A frail person leans chest-first on our patient lift for the length of a transfer. Please shape the padding for the breastbone and ribs.

It is glued to a flat board of 190 mm along the chest by 226 mm across, with 35 mm corners. Four nut flanges, 19 mm across, stand 1.2 mm above the board and must not be felt. A cover of coated stretch cloth, 1 mm thick, sewn from a top panel and a band round the sides, is drawn tight over the padding; it should lie without folds. At worst the padding takes a whole person of 120 kg. Every one of the 500 made each year should feel the same.

Ribs and tight cloth both dislike edges, so the form matters more than the plan size. I mould the pad in cold-cure foam. Cutting it from block would leave the rounded rim to be trimmed by hand, and no two would be quite alike.

The foot matches the board, 190 × 226 mm with 35 mm corners, which gives the glue its full area and lets the cloth run straight down the sides. The pad is 41 mm thick, so at rest the nut flanges sink into its underside far from the chest.

All round the top the edge is rounded to 23 mm, more than half the thickness. The cloth can follow that without folds. It leaves a flat middle of 144 × 180 mm. If the whole 1,177 N rested on that alone, the pressure would be about 46 kPa. Common seat foam gives by 40% at under 10 kPa, so this would press it nearly flat, and the nut flanges might then be felt. The foam's firmness is to be settled with users, and must keep the flanges from being felt at that load too.

The model, in build123d:

```python
"""Chest foam. X runs up the chest and Y across it, from the board's middle; the foot lies on the board's upper face, at Z = 9."""

import math
from build123d import *

SIDES = (-1, 1)
CLOTH = 1
BACKING_T = 9
PAD_SCREW_Y = 58
CHEST = (200, 192, 228, 51, 36, 24, 15, [(u, side * PAD_SCREW_Y) for u in (-72, 62) for side in SIDES])


def belt(circles, inset=0):
    """The outline that runs anticlockwise round circles (x, y, r): r < 0 is a hollow corner, 0 a sharp one."""
    rings = [(Vector(x, y), r - inset) for x, y, r in circles]
    pairs = list(zip(rings, rings[1:] + rings[:1]))
    ways = [math.atan2((b - a).Y, (b - a).X) - math.asin((s - r) / (b - a).length) for (a, r), (b, s) in pairs]
    touch = lambda centre, r, way: centre + Vector(math.sin(way), -math.cos(way)) * r
    edges = []
    for ((a, r), (b, s)), before, way in zip(pairs, ways[-1:] + ways, ways):
        if r:
            turn = (way - before) % math.copysign(math.tau, r)
            edges.append(Edge.make_three_point_arc(*(touch(a, r, before + turn * k / 2) for k in range(3))))
        edges.append(Edge.make_line(touch(a, r, way), touch(b, s, way)))
    return Face(Wire(edges))


def corners(*points):
    """The circles in the corners (x, y, radius) of an anticlockwise polygon."""
    spots, circles = [Vector(p[0], p[1]) for p in points], []
    for point, before, here, after in zip(points, spots[-1:] + spots, spots, spots[1:] + spots[:1]):
        a, b, r = (before - here).normalized(), (after - here).normalized(), point[2] if len(point) > 2 else 0
        centre = here + (a + b) * (r / a.cross(b).length) if r else here
        circles.append((centre.X, centre.Y, math.copysign(r, b.cross(a).Z)))
    return circles


def panel(x0, x1, y0, y1, r=0):
    return corners((x0, y0, r), (x1, y0, r), (x1, y1, r), (x0, y1, r))


def prism(circles, z0, z1, inset=0):
    return Solid.extrude(Plane.XY.offset(z0) * belt(circles, inset), (0, 0, z1 - z0))


def crowned(outline, z0, z1, crown, inset):
    with BuildPart() as part:
        add(prism(outline, z0, z1 - inset, inset))
        fillet(part.faces().sort_by(Axis.Z)[-1].edges(), crown - inset)
    return part.part


def cushion_plan(pad):
    _, length, width, _, corner, *_ = pad
    return panel(-length / 2, length / 2, -width / 2, width / 2, corner)


pad = CHEST

result = crowned(cushion_plan(pad), BACKING_T, pad[3], pad[5], CLOTH)
```
